- Role: an upright member that joins the level hoops of a trunk-shaped frame and gives a moulded skin a line to be glued to.
- Hoops it touches, as height above floor and outer radius from the trunk's axis: 500 mm, 488 mm; 820 mm, 455 mm; 1,110 mm, 424 mm; 1,290 mm and above, 409 mm. The last hoop is at 1,983 mm.
- Skin: it has a groove along the same line. A cap sits on top with its underside at 1,985 mm and has short pockets for the ends.
- Load: about 50 N of skin, hanging along its length.
- Damp air.
- We need 160 a year.

The hoop radii lie on two straight lines: a cone up to about 1,250 mm and a cylinder above. One rod with one bend therefore touches them all. It leans inward by 6 degrees over the lower 760 mm, bends at 1,250 mm on a 30 mm radius, and rises upright.

I use 6 mm S235 rod. It welds to each hoop where they cross, and a round rod needs only a simple groove in the skin. Bare S235 rusts in damp air, so the rod is painted with the frame, after welding and before the skin is glued on. The hanging skin puts 50 N / 28 mm² = 2 MPa in it.

The foot is at 490 mm, 10 mm below the centre of the lowest hoop. The top is at 1,988 mm, 5 mm past the centre of the last hoop, so there is room for the weld and the end sits 3 mm into the cap's pocket. The rod is about 1.5 m long.

The part in CadQuery (millimetres):

```python
"""Stringer."""

import math
import cadquery as cq

STRINGER_D = 6
HOOP_BEND = 30
STRINGER_FOOT = 490
CAP_Z, TOP_Z = 1985, 2050  # underside and top of the crown cap
STRINGER_TOP = CAP_Z + 3  # past the top hoop
ROOM = [(380, 505), (1250, 412), (TOP_Z, 412)]  # height, radius of the room inside

(low, wide), (knee, narrow) = ROOM[:2]
lean = math.atan2(wide - narrow, knee - low)
foot_radius = wide - (STRINGER_FOOT - low) * math.tan(lean)
setback = HOOP_BEND * math.tan(lean / 2)  # from the knee to each end of the bend

path = (
    cq.Workplane("YZ")
    .moveTo(-foot_radius, STRINGER_FOOT)
    .lineTo(-narrow - setback * math.sin(lean), knee - setback * math.cos(lean))
    .tangentArcPoint((-narrow, knee + setback), relative=False)
    .lineTo(-narrow, STRINGER_TOP)
)

foot = cq.Plane(
    origin=(0, -foot_radius, STRINGER_FOOT),
    xDir=(1, 0, 0),
    normal=(0, math.sin(lean), math.cos(lean)),
)
result = cq.Workplane(foot).circle(STRINGER_D / 2).sweep(path)
```
